- Cushions a small child's lower leg inside the cuff of a powered knee brace.
- Shins from 165 to 230 mm round; the cuff is drawn in by a strap.
- Datum: inner face of the rigid shell on the outside of the leg, at the cuff's middle height.
- The shell is 42.5 wide and 46 high there. Two set screws in its face must stay reachable when the cuff is open.
- A 38 mm strap runs round the outside of the pad, which is sewn to it. As set for a middling leg, its inner face follows two half rounds of radius 31.25, 10 mm apart.
- The knee drive presses the cuff fore or aft against the leg with up to 30 N.
- Worn over thin clothes, for an hour at a time; 100 a year.

A closed ring of foam would wrinkle on a thin leg, so the pad is an open strip. Its ends stop 25 deg short on each side, on the inner side of the leg, which leaves about 35 mm between them as drawn.

Along its middle the strip is 168 mm long. Round a 165 mm shin the foam's middle line measures 165 + 4π = 178 mm, so the ends still don't meet on the smallest leg.

It is cloth-faced foam, 4 mm thick, cut flat and rolled; the facing holds the stitches. At 45 mm it is wider than the strap by 3.5 mm a side, so the webbing's edges don't touch the leg where there is foam. Between the pad's ends they do on larger legs: round a 230 mm shin the gap is 230 + 4π - 168 = 75 mm, and the bare strap bears on the clothes there. Look for red marks on that side of the leg after each wearing. It spans the shell's face and simply folds back to uncover the set screws.

Across the leg the pad is 54.5 mm deep inside, so 30 N spreads to about 12 kPa.

The model, in FreeCAD:

```python
"""Shin pad."""

import math
import FreeCAD as App
import Part
from FreeCAD import Vector

WEB_T, PAD_T, CUFF_PAD_H = 1.5, 4, 45
SHIN_CUFF = dict(radius=32, front=-5, rear=5)
PAD_OPEN = 25                               # degrees by which each end of a pad stops short, so that the cuff draws in


def polar(radius, angle, centre=Vector(0, 0, 0)):
    return centre + Vector(radius * math.cos(math.radians(angle)), radius * math.sin(math.radians(angle)), 0)


def make_cuff_pad(cuff):
    front, rear = [Vector(cuff[end], cuff["radius"] - WEB_T / 2, -CUFF_PAD_H / 2) for end in ("front", "rear")]
    r = front.y - PAD_T / 2
    start = polar(r + 0.05, 90 + PAD_OPEN, front)
    end = polar(r + 0.05, 90 - PAD_OPEN, rear)

    # The short straight at each end touches the half round at these angles
    lean = math.degrees(math.acos(r / (r + 0.05)))
    front_angle = 90 + PAD_OPEN + lean
    rear_angle = 90 - PAD_OPEN - lean

    edges = []
    for side in (PAD_T / 2, -PAD_T / 2):
        front_arc = [polar(r + side, angle, front) for angle in (front_angle, (front_angle + 270) / 2, 270)]
        rear_arc = [polar(r + side, angle, rear) for angle in (-90, (rear_angle - 90) / 2, rear_angle)]
        edges += [
            Part.LineSegment(polar(side, front_angle, start), front_arc[0]).toShape(),
            Part.Arc(*front_arc).toShape(),
            Part.LineSegment(front_arc[-1], rear_arc[0]).toShape(),
            Part.Arc(*rear_arc).toShape(),
            Part.LineSegment(rear_arc[-1], polar(side, rear_angle, end)).toShape(),
        ]
    for point, angle in ((start, front_angle), (end, rear_angle)):
        edges.append(Part.LineSegment(polar(PAD_T / 2, angle, point), polar(-PAD_T / 2, angle, point)).toShape())

    section = Part.Face(Part.Wire(Part.sortEdges(edges)[0]))
    return section.extrude(Vector(0, 0, CUFF_PAD_H))


result = make_cuff_pad(SHIN_CUFF)
Part.show(result)
```
